Guides a sprung latch slider on the inside of a polycarbonate door. Datum: the seat in the door, with positions measured up from the hinge axis. Sizes in mm.

- The seat is a recess 19.5 × 29.2, 0.5 deep, from 5.25 to 34.45. The part is fixed there for good.
- Slider: body 14 wide, with its nose at 15. Low wings 16.4 wide overall reach 1.6 above the seat, from 19 to 33.1. One wing edge has a small moulding stub at 22.
- The slider moves 5.5 toward the hinge and must stop positively at both ends.
- Spring: 4.5 in diameter, 12.4 long at rest, from the slider at 19 toward the hinge. Force 4 to 7.5 N.
- A tug on the shut door lifts the slider off the seat with up to 9 N.
- Height above the seat: up to 10.
- 8,000 a year, indoors.

The door itself closes the underside, so the housing can be an open frame. Slider and spring are laid in from below, and the frame is welded to the door. That calls for polycarbonate, like the door. It is injection moulded. The weld is ultrasonic. A flat foot would spread the vibration over its whole width and melt unevenly, so each rail stands on a ridge that melts away. It is 0.4 mm high and 0.5 mm wide at its base, and runs along the middle of the outer 1 mm of the rail's foot, clear of the stub's groove.

Two rails 3 mm high reach over the slider's wings by 1 mm a side and hold it down. The wing channel is 16.8 mm wide and 1.8 mm high, which leaves 0.2 mm of play at each edge. It is open below, so a straight core forms the overhang.

The channel ends at 33.1 mm, where the wings stop at rest. A block with its face at 9.5 mm stops the nose after 5.5 mm. The block is 6.6 mm high and holds the spring in a pocket 5 mm wide that starts at 6.6 mm, giving the 12.4 mm length. Narrow pockets beside it keep the block's own walls at 1.2 to 1.6 mm. The frame's two corners next to them would be solid, 4 × 4.2 × 3 mm, and might sink, so the outer 1.4 mm of the wing channel runs on to 6.6 mm at each side and cores them too. A groove 0.3 mm deep clears the slider's stub.

The part in OpenSCAD (millimetres):

```openscad
// Latch housing. z points into the enclosure from the housing's seat in the door.

$fn = 96;

DRAFT = 1;
LATCH_WALL = 1.3;
HOUSING_W = 19.4;
HOUSING_Y = [5.3, 34.4];
BLOCK_Y = 9.5;
BLOCK_H = 6.6;
RAIL_H = 3;
CORNER_R = 1;
BLOCK_R = 0.8;
SLIDER_W = 14;
SLIDER_Y = [19, 33.1];
WING_H = 1.6;
STUB_ROOM = [0.3, 14.5];
SPRING_ROOM = 5;
POCKETS = [[-4.7, 2], [0, SPRING_ROOM], [4.7, 2]];  // x and width: the spring's, and a cored one each side
POCKET_L = 5;
SPRING_Y = HOUSING_Y[0] + LATCH_WALL;
CORNER_ROOM = 1.4;      // width of the wing channel that runs on, to core the corners
RIDGE_W = 0.5;          // under each rail, for the weld
RIDGE_H = 0.4;
RIDGE_INSET = 0.5;      // from the rail's outside

y0 = HOUSING_Y[0];
y1 = HOUSING_Y[1];
eps = 0.01;

// A box centred on x only, that runs from y = 0 and z = 0.
module box_from_y(size) {
    translate([-size[0] / 2, 0, 0]) cube(size);
}

// Upright section of the block: drafted sides, rounded at the top.
module block_profile(w) {
    z = BLOCK_H - BLOCK_R;
    x = w / 2 - z * tan(DRAFT) - BLOCK_R / cos(DRAFT);
    steps = 24;
    sweep = 90 - DRAFT;
    polygon(concat(
        [[-w / 2, 0], [w / 2, 0]],
        [for (i = [0 : steps]) let (a = DRAFT + sweep * i / steps)
            [x + BLOCK_R * cos(a), z + BLOCK_R * sin(a)]],
        [for (i = [0 : steps]) let (a = 90 + sweep * i / steps)
            [-x + BLOCK_R * cos(a), z + BLOCK_R * sin(a)]]
    ));
}

module block() {
    w = SLIDER_W + 0.4;
    l = BLOCK_Y - y0;
    translate([0, (y0 + BLOCK_Y) / 2, 0])
        intersection() {
            rotate([90, 0, 0]) linear_extrude(l + 2, center = true) block_profile(w);
            rotate([90, 0, 90]) linear_extrude(w + 2, center = true) block_profile(l);
        }
}

module body() {
    linear_extrude(RAIL_H)
        offset(r = CORNER_R) offset(delta = -CORNER_R)
            translate([-HOUSING_W / 2, y0]) square([HOUSING_W, y1 - y0]);
    block();
}

module slider_room() {
    translate([0, BLOCK_Y, -eps])
        box_from_y([SLIDER_W + 0.4, y1, RAIL_H + 2 * eps]);
}

module wing_room() {
    translate([0, BLOCK_Y, -eps])
        box_from_y([HOUSING_W - 2 * LATCH_WALL, SLIDER_Y[1] - BLOCK_Y, WING_H + 0.2 + eps]);
}

module stub_room() {
    translate([HOUSING_W / 2 - LATCH_WALL - eps, BLOCK_Y, -eps])
        cube([STUB_ROOM[0] + eps, STUB_ROOM[1], WING_H + 0.2 + eps]);
}

module pocket(w) {
    inset = SPRING_ROOM * tan(DRAFT / 2);
    translate([0, SPRING_Y + POCKET_L / 2, -eps])
        linear_extrude(SPRING_ROOM + eps, scale = [1 - 2 * inset / w, 1 - 2 * inset / POCKET_L])
            square([w, POCKET_L], center = true);
}

module corner_room() {
    translate([0, SPRING_Y, -eps])
        box_from_y([CORNER_ROOM, BLOCK_Y - SPRING_Y + eps, WING_H + 0.2 + eps]);
}

// below z = 0: it melts away in the weld
module ridge() {
    translate([0, y1 - 1, 0])
        rotate([90, 0, 0])
            linear_extrude(y1 - y0 - 2)
                polygon([
                    [-RIDGE_W / 2, eps], [-RIDGE_W / 2, 0], [0, -RIDGE_H],
                    [RIDGE_W / 2, 0], [RIDGE_W / 2, eps]
                ]);
}

difference() {
    body();

    slider_room();
    wing_room();
    stub_room();

    for (p = POCKETS)
        translate([p[0], 0, 0]) pocket(p[1]);

    for (s = [-1, 1])
        translate([s * (HOUSING_W / 2 - LATCH_WALL - CORNER_ROOM / 2), 0, 0]) corner_room();
}

for (s = [-1, 1])
    translate([s * (HOUSING_W / 2 - RIDGE_INSET), 0, 0]) ridge();
```
